- A frame on top of a glass aquarium. It covers the glass edges, carries a loose lid and leads condensation back into the water.
- Datum: centre of the tank, z = 0 at the top edge of the glass.
- Glass: 600 x 300 mm outside, walls 5 mm thick. The rim is bonded to it.
- Lid: 580.6 x 280.6 mm at its foot, with an edge wall 12 mm high and 2.5 mm thick. Its top lies at z = 10, level with the rim's.
- Cables of up to 7 mm leave the lid to the rear at x = ±255, through notches 26 mm wide.
- The cabinet below is 610 x 310 mm; the rim should line up with it.
- Load: lid and lamp, about 1 kg, and a hand pressing with 10 N.
- Warm, wet air inside. 20,000 a year.

The section is an upside-down channel that straddles the glass. Its outer skirt measures 610 x 310 mm at the foot, in line with the cabinet, and hides the top 19 mm of glass. Its inner wall hangs 4.5 mm below the glass edge, about 1 mm inside the pane, so drops fall back into the tank.

I mould it in ABS with 2.5 mm walls and 1 degree of draft. The channel's roof lies above the glass, so 16 thin cross ribs and two blocks at the notches reach down to z = 0 and bear on the edge. Ribs carry the load without a thick wall that would sink.

The lid lies on a ledge at z = -2, which projects 9 mm inward. The opening is 583 x 283 mm at the top and leaves the lid about 1 mm on each side at the ledge, enough to drop it in by hand.

At the rear, two channels 26 mm wide and 7.5 mm deep let cables out with the lid closed.

CAD program (CadQuery, mm):

```python
"""Hood rim. Here z = 0 is its top face, 10 mm above the top edge of the glass."""

import cadquery as cq

WIDTH = 610
DEPTH = 310
WALL, RIB, DRAFT, ROOT = 2.5, 1.5, 1, 1  # mouldings; ROOT rounds their inside corners
SKIRT, RIM_TOP = 29, 13.5
RIM_ABOVE, RIM_RIB_PITCH = 10, 100  # ribs in the rim bear on the glass
LID_H = 12
LID_LEDGE = 9
OPENING_L, OPENING_W = WIDTH - 2 * RIM_TOP, DEPTH - 2 * RIM_TOP
NOTCH_X = 255
NOTCH_W = 26
NOTCH_L = 28
BOTH = (-1, 1)


def drafted(w, d, z0, z1, r=0, at=((0, 0),)):
    """Blocks of w x d at z0 that narrow toward z1."""
    outline = cq.Sketch().rect(w, d)
    if r:
        outline = outline.vertices().fillet(r).reset()
    block = cq.Workplane("XY").placeSketch(outline).extrude(abs(z1 - z0), taper=DRAFT)
    if z1 < z0:
        block = block.rotate((0, 0, 0), (1, 0, 0), 180)
    return (
        cq.Workplane("XY", origin=(0, 0, z0))
        .pushPoints(at)
        .eachpoint(lambda loc: block.val().moved(loc))
    )


NOTCHES = [(s * NOTCH_X, OPENING_W / 2) for s in BOTH]

span = RIM_TOP - WALL  # of the ribs across the channel
rib_x, rib_y = (WIDTH - RIM_TOP) / 2, (DEPTH - RIM_TOP) / 2

rim = drafted(WIDTH, DEPTH, -SKIRT, 0, r=4).faces(">Z").edges().fillet(2)
rim = (
    rim.cut(drafted(WIDTH - 2 * WALL, DEPTH - 2 * WALL, -SKIRT, -WALL, r=2))
    .union(drafted(OPENING_L + 2 * WALL, OPENING_W + 2 * WALL, -WALL, -LID_H - WALL, r=6.5))
    .edges()
    .filter(lambda edge: abs(edge.Center().z + WALL) < 0.01)
    .fillet(ROOT)
)
rim = (
    rim.union(
        drafted(RIB, span, -WALL, -RIM_ABOVE, at=[(n * RIM_RIB_PITCH, s * rib_y) for n in range(-2, 3) for s in BOTH])
    )
    .union(
        drafted(span, RIB, -WALL, -RIM_ABOVE, at=[(s * rib_x, n * RIM_RIB_PITCH) for n in range(-1, 2) for s in BOTH])
    )
    .union(drafted(NOTCH_W + 2 * WALL, span, -WALL, -RIM_ABOVE, at=[(x, rib_y) for x, _ in NOTCHES]))
    .cut(drafted(OPENING_L, OPENING_W, 0, -LID_H, r=4))
    .cut(drafted(NOTCH_W, 2 * NOTCH_L, 0, WALL - RIM_ABOVE, at=NOTCHES))
    .cut(drafted(OPENING_L - 2 * LID_LEDGE, OPENING_W - 2 * LID_LEDGE, -LID_H, -SKIRT, r=4))
)

result = rim
```
